- Two of these tie a toy box's lid to its hinge axle, so that lid and axle turn as one.
- Datum: the hinge axis, at the middle of the part.
- The hinge axle is cross-shaped, 4.7 mm across with 1.8 mm arms.
- The lid offers a stub of the same section at right angles to the axle. It reaches from 4.1 mm to 12 mm from the axis, where its collar begins.
- Along the hinge there are 4.1 mm to the next piece on the axle on one side and 4.1 mm to a wall on the other. Beside the stub, the lid's edge beam is 4.3 mm away.
- Behind the axis a second wall stands 4.1 mm away. The lid is 7.8 mm thick.
- Load: 60 N mm shared by the pair; beyond that the whole box tips over.
- It opens by 97°. Built and taken apart by hand.
- 40,000 a year.

Both shafts must be held against turning, so both holes are cross-shaped: one through a hub, the other blind and at right angles to it. Small ribs, 0.1 mm tight, grip the shafts, so a hand can still pull them out.

The walls limit the hub to 7.4 mm across and 7.8 mm long, which leaves 0.4 mm behind it and 0.2 mm at its end. A square block joins it to a round socket, 6.6 mm across with a 7.4 mm flange at its mouth. The socket ends 11.9 mm from the axis, just short of the stub's collar.

Each connector carries 30 N mm. It bends the socket, which is weakest at its windows: 30 / 19, about 1.6 MPa, so ABS is strong enough. The lid's acetal stub sees 30 / 6.7, about 4.5 MPa, which is little for acetal.

The holes run in two directions across the injection mould's opening, so three slides form them. Narrow windows in hub and socket are made by blades on the mould's halves.

CAD program (CadQuery, mm):

```python
"""Hinge connector. A hub with a cross hole along z, a square block, and a round, flanged socket along x."""

import cadquery as cq

PITCH = 8
GAP = 0.1                                # each piece stays so far inside its grid cell
THICK = PITCH - 2 * GAP                  # along a hole
WIDE = 7.4                               # across a beam or hub
DRAFT = 0.6
SHANK = 4.7                              # of a cross axle, from tip to tip of its arms
SLIP = 0.06                              # play of an axle or bar in the hole that holds it
ARM = 1.8                                # of a cross axle
ARM_SLOT = ARM + SLIP
GRIP = 0.1                               # interference, on small ribs alone: a piece slides on with about 20 N
CRUSH_WIDE, CRUSH_LONG = 0.3, 0.4        # crest of a rib in a hole; it beds in at the first push
LEAD_IN = 0.4
BAR = 3.2
SOCKET_FROM = PITCH / 2
SOCKET_TO = 1.5 * PITCH - GAP
PEEP_LONG, PEEP_WIDE = 4.4, 1            # windows in hub and socket
KNUCKLE_FROM, KNUCKLE_TO = 1, 6.3        # square block between hub and socket
FLANGE = 1.2
WAIST = 6.6


def cross(arm, tips, long):
    return (
        cq.Workplane("XY")
        .box(2 * tips, arm, long)
        .union(cq.Workplane("XY").box(arm, 2 * tips, long))
        .intersect(cq.Workplane("XY").circle(tips / 2).extrude(long / 2, both=True))
    )


def ribs(section, wide, turn):
    """Four ribs round z, with a section given as (radius, z) points."""
    return (
        cq.Workplane("XZ")
        .polyline(section)
        .close()
        .revolve(360, (0, 0, 0), (0, 1, 0))
        .intersect(cross(wide, PITCH, 2 * PITCH).rotate((0, 0, 0), (0, 0, 1), turn))
    )


def crush_ribs(shaft, turn=0):
    """Stand in a hole and grip a shaft, with a lead-in from either side."""
    half = [((shaft - GRIP) / 2, CRUSH_LONG / 2), (shaft / 2 + 2 * GAP, CRUSH_LONG / 2 + 2 * LEAD_IN)]
    return ribs(half + [(r, -z) for r, z in reversed(half)], CRUSH_WIDE, turn)


def floor_ribs(shaft, turn=0):
    """The same for a blind hole whose floor is z = 0: they run on to it, so that the core draws out."""
    crest, foot = (shaft - GRIP) / 2, shaft / 2 + 2 * GAP
    return ribs([(foot, 0), (crest, 0), (crest, 3 * LEAD_IN), (foot, PITCH / 2)], CRUSH_WIDE, turn)


def cross_hole(long=THICK):
    """A sliding fit for a cross axle. Crush ribs bear on the tips of its arms."""
    return cross(ARM_SLOT, SHANK + SLIP, long + 2 * GAP).cut(crush_ribs(SHANK))


def hub(across=WIDE, long=THICK):
    return cq.Workplane("XY").circle(across / 2).extrude(long / 2, both=True, taper=DRAFT)


def socket_hole():
    """A blind cross hole along x, whose inner corners are cut back to grip a round bar as well; this hinge has none."""
    return (
        cross(ARM_SLOT, SHANK + SLIP, PITCH)
        .translate((0, 0, PITCH / 2))
        .union(cq.Workplane("XY").circle((BAR + SLIP) / 2).extrude(PITCH))
        .cut(floor_ribs(SHANK))
        .cut(floor_ribs(BAR, 45))
        .rotate((0, 0, 0), (0, 1, 0), 90)
        .translate((SOCKET_FROM, 0, 0))
    )


knuckle = (
    cq.Workplane("XZ")
    .moveTo((KNUCKLE_FROM + KNUCKLE_TO) / 2, 0)
    .rect(KNUCKLE_TO - KNUCKLE_FROM, WIDE)
    .extrude(WAIST / 2 + GAP, both=True, taper=DRAFT)
)
socket = cq.Workplane("YZ").circle(WAIST / 2).extrude(SOCKET_TO)
flange = cq.Workplane("YZ").workplane(offset=SOCKET_TO - FLANGE).circle(WIDE / 2).extrude(FLANGE)
hub_peep = cq.Workplane("XY").box(PEEP_WIDE, 2 * WIDE, PEEP_LONG)
socket_peep = cq.Workplane("XY").box(PEEP_LONG, 2 * WIDE, PEEP_WIDE).translate((PITCH, 0, 0))

result = (
    hub()
    .union(knuckle)
    .union(socket)
    .union(flange)
    .cut(hub_peep)
    .cut(socket_peep)
    .cut(cross_hole())
    .cut(socket_hole())
)
```
